Where a lead 2.8 mm thick leaves a small switch housing, this piece closes the housing's open end against liquid resin and keeps the lead from kinking. With the housing's end face and underside as datums, the lead's axis is 2.6 mm up; the housing's trough is 3.2 mm wide, open below, and has two jaws 0.8 mm thick, centred 1.6 mm inside the end and 2.4 mm apart. The whole slides in a groove 5 mm wide whose floor lies 0.7 mm below the underside and whose walls narrow, from 3.5 mm up, to a 3.7 mm neck. Users tug and bend the lead; 50,000 pieces a year.

The piece has to bend with the lead, seal round it and bond to resin, so it is moulded in TPU.

Its body is only 2.4 mm long, to keep the switch short. It is about 4.5 mm wide below and 3.4 mm at the neck, so it slides through the groove freely. The 2.8 mm hole fits the lead closely and leaves about 0.9 mm of wall at each side and above; a side core forms it.

Resin alone would have to hold the collar if the lead is bent, so a tongue reaches into the trough under the lead. It is 2.2 mm wide, passes between the jaws, and ends in a 3 mm wide head that hooks behind them with 0.05 mm of play. At 0.9 mm thick it stays below the lead, whose underside is 1.2 mm up.

CAD program (CadQuery, mm):

```python
"""Slim switch collar. Closes the trough round the lead, and eases the lead's bending. X = 0 is the housing's end."""

from math import radians, tan
import cadquery as cq

GROOVE_FLOOR = 19.4
GROOVE_SHOULDER = 23.6
GROOVE_W = 5
LEAD_D = 2.8
DRAFT = 0.5
SLOPE = tan(radians(DRAFT))
BOARD_W = 3
POTTING_T = 0.9
RIB_T = 0.8
SLIM_LIFT = 0.7
SLIM_W = 4.5
SLIM_NECK = 3.4
SLIM_H = 4.9
SLIM_FOOT_R, SLIM_EDGE_R = 0.5, 0.2  # a rounder foot would leave the trough a feather edge
SLIM_SHOULDER = GROOVE_SHOULDER - GROOVE_FLOOR - SLIM_LIFT + (GROOVE_W - SLIM_W) / 2
COLLAR_L, SLIM_LEAD_Z = 2.4, 2.6
JAW_FROM_END, TONGUE_W, TONGUE_HEAD_L, TONGUE_PLAY = 1.6, 2.2, 0.7, 0.05


def span(x0, x1, width, height):
    """A block from x0 to x1, standing on z = 0."""
    return cq.Workplane("XY", origin=(x0, 0, 0)).box(x1 - x0, width, height, centered=(False, True, False))


def slim_bar(length):
    """A length of the slim section, with draft on both ends. Its shoulders bear under the lips of the narrow groove."""
    neck = SLIM_SHOULDER + (SLIM_W - SLIM_NECK) / 2
    foot = SLIM_W / 2 + SLIM_SHOULDER * SLOPE
    side = [(foot, 0), (SLIM_W / 2, SLIM_SHOULDER), (SLIM_NECK / 2, neck), (SLIM_NECK / 2, SLIM_H)]
    lean = SLIM_H * SLOPE
    ends = (
        cq.Workplane("XZ")
        .polyline([(0, 0), (length, 0), (length - lean, SLIM_H), (lean, SLIM_H)])
        .close()
        .extrude(SLIM_W, both=True)
    )
    return (
        cq.Workplane("YZ")
        .polyline(side + [(-y, z) for y, z in reversed(side)])
        .close()
        .extrude(length)
        .edges("|X and <Z")
        .fillet(SLIM_FOOT_R)
        .edges("|X and >Z")
        .fillet(SLIM_EDGE_R)
        .intersect(ends)
    )


head = -JAW_FROM_END - RIB_T / 2 - TONGUE_PLAY
lead = cq.Workplane("YZ", origin=(0, 0, SLIM_LEAD_Z)).circle(LEAD_D / 2).extrude(COLLAR_L)

result = (
    slim_bar(COLLAR_L)
    .union(span(head, COLLAR_L / 2, TONGUE_W, POTTING_T))
    .union(span(head - TONGUE_HEAD_L, head, BOARD_W, POTTING_T))
    .cut(lead)
)
```
